Our shuttle's lift shaft turns half a turn between deck down and deck up. Two inductive switches, side by side, must each report one of those positions, and this part is their target. A shuttle has one such shaft, with two of these on it. The shaft is 44.45 mm thick. A 14 x 9 mm key stands 3.5 mm out of it and points straight up when the deck is down. The switches lie level with the shaft's axis, 32 mm apart along it, with their 12 mm faces 41 mm from the axis. They see steel within 4 mm. The deck moves on a 22.5 mm crank and may be 1 mm off when a switch reports. No load but its own weight. 300 a year.

The switch needs steel near it at one angle and none within 4 mm elsewhere. A disc of 34 mm radius stays 7 mm away, and a lobe reaching 39 mm comes within 2 mm.

The lobe stands at a right angle to the key. Turned over, the same piece points the other way, so one design reports both positions. It is 18 mm wide. Half of that at 39 mm radius is about 13 degrees. If the switch lets go as the lobe's edge passes its middle, the deck is then off by only 22.5 x (1 - cos 13°) = 0.6 mm.

Mild steel is a good target for an inductive switch. The outline, bore and keyway are laser-cut together from 9.5 mm plate, with 0.25 mm of play so that the cut bore slides on without machining. That thickness leaves room for an M5 set screw in the edge. The screw bears on the key and fixes the cam along the shaft.

CAD program (FreeCAD, mm):

```python
"""Switch cam. Keyed to the shaft, so that its lobe faces an inductive switch at one dead centre."""

import math

import FreeCAD as App
import Part
from FreeCAD import Vector

WALL = 9.53
LIFT_SHAFT_D = 44.45
LIFT_KEY = (14, 9, 5.5)
KEYWAY_PLAY, KEYWAY_ROOM = 0.05, 0.3
CAM_D = 68
CAM_REACH = 39
CAM_PLAY = 0.25


def key_top(shaft, key):
    return shaft / 2 - key[2] + key[1]


def keyway(shaft, key, length, play=KEYWAY_PLAY):
    """A keyway toward +x."""
    width = key[0] + play
    return Part.makeBox(key_top(shaft, key) + KEYWAY_ROOM, width, length, Vector(0, -width / 2, 0))


def cam_outline():
    """The disc with its lobe toward +y."""
    r = CAM_D / 2
    x = 18 / 2
    y = math.sqrt(r**2 - x**2)  # where the lobe leaves the disc
    corner = 3
    mid = corner * (1 - math.sqrt(0.5))

    right = Vector(x, y, 0)
    right_low = Vector(x, CAM_REACH - corner, 0)
    right_top = Vector(x - corner, CAM_REACH, 0)
    left_top = Vector(-x + corner, CAM_REACH, 0)
    left_low = Vector(-x, CAM_REACH - corner, 0)
    left = Vector(-x, y, 0)

    curves = [
        Part.LineSegment(right, right_low),
        Part.Arc(right_low, Vector(x - mid, CAM_REACH - mid, 0), right_top),
        Part.LineSegment(right_top, left_top),
        Part.Arc(left_top, Vector(-x + mid, CAM_REACH - mid, 0), left_low),
        Part.LineSegment(left_low, left),
        Part.Arc(left, Vector(0, -r, 0), right),
    ]
    return Part.Wire([c.toShape() for c in curves])


cam = Part.Face(cam_outline()).extrude(Vector(0, 0, WALL))
cam = cam.cut(Part.makeCylinder((LIFT_SHAFT_D + CAM_PLAY) / 2, WALL))
cam = cam.cut(keyway(LIFT_SHAFT_D, LIFT_KEY, WALL, CAM_PLAY))

# The hole starts 1 mm outside the rim and runs 12 mm in, into the keyway
cam = cam.cut(Part.makeCylinder(5 / 2, 12 + 1, Vector(CAM_D / 2 + 1, 0, WALL / 2), Vector(-1, 0, 0)))

result = cam.removeSplitter()
Part.show(result)
```
